Inside a vacuum gate valve a flat carriage slides 170 mm, at 4.3 mm/s. It needs a guide on its left and right edges; the same part serves both.

- Datum for each guide: the midpoint between two M4 holes, 28 mm apart along the stroke, in the carriage's edge. The holes are blind, 10 mm deep; their M4 × 10 socket cap screws are drilled through to vent them.
- The valve's side wall is 7 mm from that edge.
- The valve's two cheeks are 36 mm apart. They are welded, not machined. The holes lie 4 mm to one side of the middle between them.
- Free length along the stroke: 44 mm above the datum, 49 below.
- The valve leans by 35°, so the 4 kg gate rests on one guide with about 23 N.
- High vacuum: no grease, no trapped air, and no steel sliding on steel.

The yearly quantity is 80.

Without grease, steel on steel would gall and shed particles. PEEK slides dry on stainless, gives off little gas and is hard enough: 23 N on a face of 35.4 × 70 mm is only 0.01 MPa.

Welded cheeks are never quite flat or parallel, so the skid must not fit closely. It is 35.4 mm wide, 0.3 mm clear of each cheek, and 6.5 mm thick, 0.5 mm clear of the side wall. The 70 mm length limits how far the carriage can cock within that play.

The two screw holes lie 4 mm off the skid's centre line, to match the carriage. They are counterbored from the running face, which leaves 1.5 mm under the heads. An M4 head, 4 mm high, then lies 1 mm below that face, and this is the allowance for wear. With 2.5 mm under the heads they would end flush with the face, and the first wear would set steel sliding on the steel wall, which the brief forbids. The screws reach 8.5 mm into the 10 mm holes. The skids should still be looked at whenever the valve is opened.

Each is milled from plate. A mould for 80 simple blocks a year wouldn't pay.

The part in FreeCAD (millimetres):

```python
"""Gate skid. z = 0 lies on the carriage's edge, and y runs along the stroke.
The origin is the middle of the skid; the brief's datum, midway between the holes, is at x = 4."""

import FreeCAD as App
import Part
from FreeCAD import Vector

VALVE_R = 98
VALVE_WALL = 5
VALVE_ROOM = 18
WELD_PLAY = 0.5
VALVE_SEAT = 17
SKID_PLAY = 0.3
ROLLER_D = 26
CARRIAGE_X = 86
CLEAR = {2: 2.4, 3: 3.4, 4: 4.5, 5: 5.5, 6: 6.6, 8: 9}


def rod(d, z0, z1, x, y):
    return Part.makeCylinder(d / 2, z1 - z0, Vector(x, y, z0))


def pad(wide, high, z0, z1, r):
    box = Part.makeBox(wide, high, z1 - z0, Vector(-wide / 2, -high / 2, z0))
    corners = [e for e in box.Edges if e.BoundBox.ZLength > (z1 - z0) / 2]
    return box.makeFillet(r, corners)


ROOM_R = VALVE_R - VALVE_WALL
ROLLER_Y = VALVE_SEAT - ROLLER_D / 2
SKID_SCREW_Z = (70, 98)

part = pad(2 * (VALVE_ROOM - SKID_PLAY), 70, 0, ROOM_R - CARRIAGE_X - WELD_PLAY, r=2)
screws = [(ROLLER_Y, z - sum(SKID_SCREW_Z) / 2) for z in SKID_SCREW_Z]
for x, y in screws:
    part = part.cut(rod(CLEAR[4], 0, 7, x, y))
    part = part.cut(rod(8, 1.5, 7, x, y))  # Sinks the heads 1 below the running face, for wear

result = part
Part.show(result)
```
